Four posts hold the equipment shelf of an indoor robot above its lower frame, which makes 480 posts a year. With the frame's upper face as datum, the shelf's underside lies 87 mm up, and both sheets have a 4.5 mm hole on the post's axis for an M4 screw that reaches up to 10.5 mm past the sheet. One post may take the whole 50 N deck load, and each takes a quarter of the 80 N with which the robot can drive into something at shelf height.

A stock 20 x 20 T-slot profile, sawn to 87 mm, does this without any machining of its sides. Its core hole is 3.3 mm, the tapping size for M4, so each end is simply tapped, 14 mm deep. That leaves 3.5 mm beyond the longest screw.

The downward load is trivial: 50 N on about 178 mm² at the tapped end is 0.3 MPa. The sideways push sets the width. 20 N at 87 mm is 1,740 N mm, and the post tips over its edge, 10 mm from the screw, so the screw must hold 174 N. An M4 does that easily. A thin round spacer would have a shorter lever and load the screw more.

The part in build123d (millimetres):

```python
"""Lower column."""

from build123d import *

WHEEL_D = 100
AXLE_Z = WHEEL_D / 2
BLOCK_HEIGHT = 18
PLATE = 2
BASE_Z = AXLE_Z + BLOCK_HEIGHT
BASE_TOP = BASE_Z + PLATE
COLUMN, COLUMN_CORE, COLUMN_THREAD = 20, 3.3, 14
SHELF_Z = 157


def pierce(plane, spots, diameter, depth):
    """Round holes from a plane into the material behind it."""
    with BuildSketch(plane) as holes:
        with Locations(*spots):
            Circle(diameter / 2)
    extrude(holes.sketch, -depth, mode=Mode.SUBTRACT)


def column_section():
    """20 x 20 T-slot profile of the M4 series: 6 mm slots, and a core at the tap's size."""
    with BuildSketch() as section:
        RectangleRounded(COLUMN, COLUMN, 1)
        slot = [(3.7, 2.6), (6.6, 5.5), (8.2, 5.5), (8.2, 3.1), (COLUMN / 2, 3.1)]
        with PolarLocations(0, 4):
            Polygon(*[(x, -y) for x, y in slot], *slot[::-1], align=None, mode=Mode.SUBTRACT)
        Circle(COLUMN_CORE / 2, mode=Mode.SUBTRACT)
    return section.sketch


length = SHELF_Z - BASE_TOP

with BuildPart() as post:
    extrude(column_section(), length)
    for end in (Plane.XY.offset(length), Plane.YX):
        pierce(end, [(0, 0)], 4, COLUMN_THREAD)  # tapped M4

result = post.part
```
